A robot vacuum of 2.3 kg runs into furniture at 0.3 m/s, and this outer guard round its front half takes the blow, moving back 3 mm or turning 1.3° about a pin at x ±44, y -106. With the body's centre as datum, y rearward and z up from the floor, it continues a plan 250 mm wide and 125 mm long ahead of the centre, with a nose of 170 mm radius, shoulders of 30 mm and flanks of 300 mm, between z 24 and the fixed cap at z 84; the fixed shell starts at y 22.4 low down and 19.3 at the top, and an inner wall stands 12.5 mm inside the plan at the flanks. Below, a separate lip has an edge 3.05 mm inside the plan up to z 27, and posts for 2.2 mm screws that end at z 68, at (±68.1, -102.9), (±103.5, -80.5) and (±114.2, -46). A sensor pane about 128 mm wide sits at z 54 to 78. Yearly need: 60,000.

Each collision brings 0.5 x 2.3 x 0.3² = 0.1 J, again and again, so toughness picks polycarbonate. The part is injection moulded with a 3 mm wall, drafted 0.7° inside and out.

A 2.6 mm top flange stiffens the wall. It ends 9.5 mm inside the plan, which leaves 3 mm to the inner wall at the flanks for the turning movement. The sides end at y 16.7 at the foot and lean forward like the shell, 5.7 mm ahead of it. At full turn a side goes back 169 x tan 1.3° = 3.8 mm, so it stays clear.

Six posts hang from the flange and meet the lip's posts at z 68, so the screws go in from below and leave the front smooth. A chamfer inside the lower edge leads the lip in. The ends of the wall lean 3°, because the mould's halves shut on each other there and would scuff on upright faces. A slide forms the opening for the sensor pane.

CAD program (CadQuery, mm):

```python
"""Bumper."""

import math
import cadquery as cq

RADIUS = 125
NOSE_R, SHOULDER_R, FLANK_R = 170, 30, 300
SKIN = 2.6
COVE, RIB_COVE = 1, 0.5  # inside corners of mouldings: between walls, and at the roots of ribs and lips
SHUT_OFF = 3
SMALL_PILOT = 1.75
SMALL_BOSS = 4.6
BUMPER_END_Y = 16.7
BUMPER_Z = (24, 83.7)
BUMPER_POST_Z = 68
BUMPER_SIDE_ROOM = 3
BUMPER_SCREWS = [(68.1, -102.9), (103.5, -80.5), (114.2, -46)]
WINDOW_X, WINDOW_Z = 64, (54, 78)
SHELL_WALL = 3
SKIRT_INSET = 12.5


def pair(*points):
    """Each point and its mirror image across the middle."""
    return [(side * x, y) for x, y in points for side in (1, -1)]


def flipped(points):
    return [(-x, y) for x, y in points]


def whole(half):
    """A symmetric outline from its +x half."""
    return [*half, *flipped(half)[::-1]]


def lean(height, draft=1):
    return height * math.tan(math.radians(draft))


def boss(points, d, z0, z1, draft):
    """Round posts from z0 to z1, of diameter d at z1 and wider at z0 by the draft."""
    height = abs(z1 - z0)
    post = cq.Solid.makeCone(
        d / 2 + lean(height, draft), d / 2, height, cq.Vector(0, 0, z0), cq.Vector(0, 0, 1 if z1 > z0 else -1)
    )
    return cq.Workplane("XY").pushPoints(points).eachpoint(lambda loc: post.moved(loc))


def pilot(points, d, mouth, floor):
    """Holes for screws that cut their own thread: drafted, and of diameter d where the thread grips."""
    return boss(points, d - 2 * lean(abs(floor - mouth) - 2.5, 0.6), mouth, floor, 0.6)


def outline(inset=0):
    """The body's plan: a round back, two flanks, two shoulders and the nose."""
    nose, flank = cq.Vector(0, NOSE_R - RADIUS, 0), cq.Vector(RADIUS - FLANK_R, 0, 0)
    a, b, apart = NOSE_R - SHOULDER_R, FLANK_R - SHOULDER_R, (nose - flank).Length
    swing = math.acos((b * b + apart**2 - a * a) / (2 * b * apart))
    heading = math.atan2(nose.y - flank.y, nose.x - flank.x) - swing
    shoulder = flank + cq.Vector(math.cos(heading), math.sin(heading), 0) * b
    front, side = (shoulder - nose).normalized(), (shoulder - flank).normalized()
    half = [
        shoulder + front * (SHOULDER_R - inset),
        shoulder + (front + side).normalized() * (SHOULDER_R - inset),
        shoulder + side * (SHOULDER_R - inset),
        flank + (side + cq.Vector(1, 0, 0)).normalized() * (FLANK_R - inset),
        cq.Vector(RADIUS - inset, 0, 0),
    ]
    half = [(p.x, p.y) for p in half]
    points = [*half, (0, RADIUS - inset), *flipped(half)[::-1], (0, inset - RADIUS)]

    plan = cq.Workplane("XY", origin=(0, 0, BUMPER_Z[0])).moveTo(*points[0])
    for through, end in zip(points[1::2], [*points[2::2], points[0]]):
        plan = plan.threePointArc(through, end)
    return plan.close()


low, high = BUMPER_Z

bumper = outline().extrude(high - low, taper=0.7).faces(">Z").edges().chamfer(1.5)
cavity = outline(SHELL_WALL).extrude(high - SKIN - low, taper=0.7).faces(">Z").edges().fillet(COVE)
bumper = bumper.cut(cavity)

# lead-in for the lip's spigot, and room for its root
mouth = bumper.faces("<Z").val().innerWires()[0]
bumper = bumper.newObject(mouth.Edges()).chamfer(RIB_COVE + 0.1)

bumper = bumper.cut(outline(SKIRT_INSET - BUMPER_SIDE_ROOM).extrude(high - low))

# all that lies ahead of the ends, their edge leaning forward toward the top
ahead = (
    cq.Workplane("YZ")
    .polyline([
        (-2 * RADIUS, low),
        (BUMPER_END_Y, low),
        (BUMPER_END_Y - lean(high - low, SHUT_OFF), high),
        (-2 * RADIUS, high),
    ])
    .close()
    .extrude(RADIUS + 5, both=True)
)
bumper = bumper.intersect(ahead)

bumper = bumper.union(boss(pair(*BUMPER_SCREWS), SMALL_BOSS - 0.2, high, BUMPER_POST_Z, 0.6))
bumper = bumper.cut(pilot(pair(*BUMPER_SCREWS), SMALL_PILOT, BUMPER_POST_Z, high - 3))

window_low, window_high = WINDOW_Z
window = (
    cq.Workplane("XZ")
    .workplane(offset=100)
    .polyline(whole([
        (WINDOW_X + lean(window_high - window_low, SHUT_OFF), window_low),
        (WINDOW_X, window_high),
    ]))
    .close()
    .extrude(RADIUS + 1 - 100)
)
bumper = bumper.cut(window)

result = bumper
```
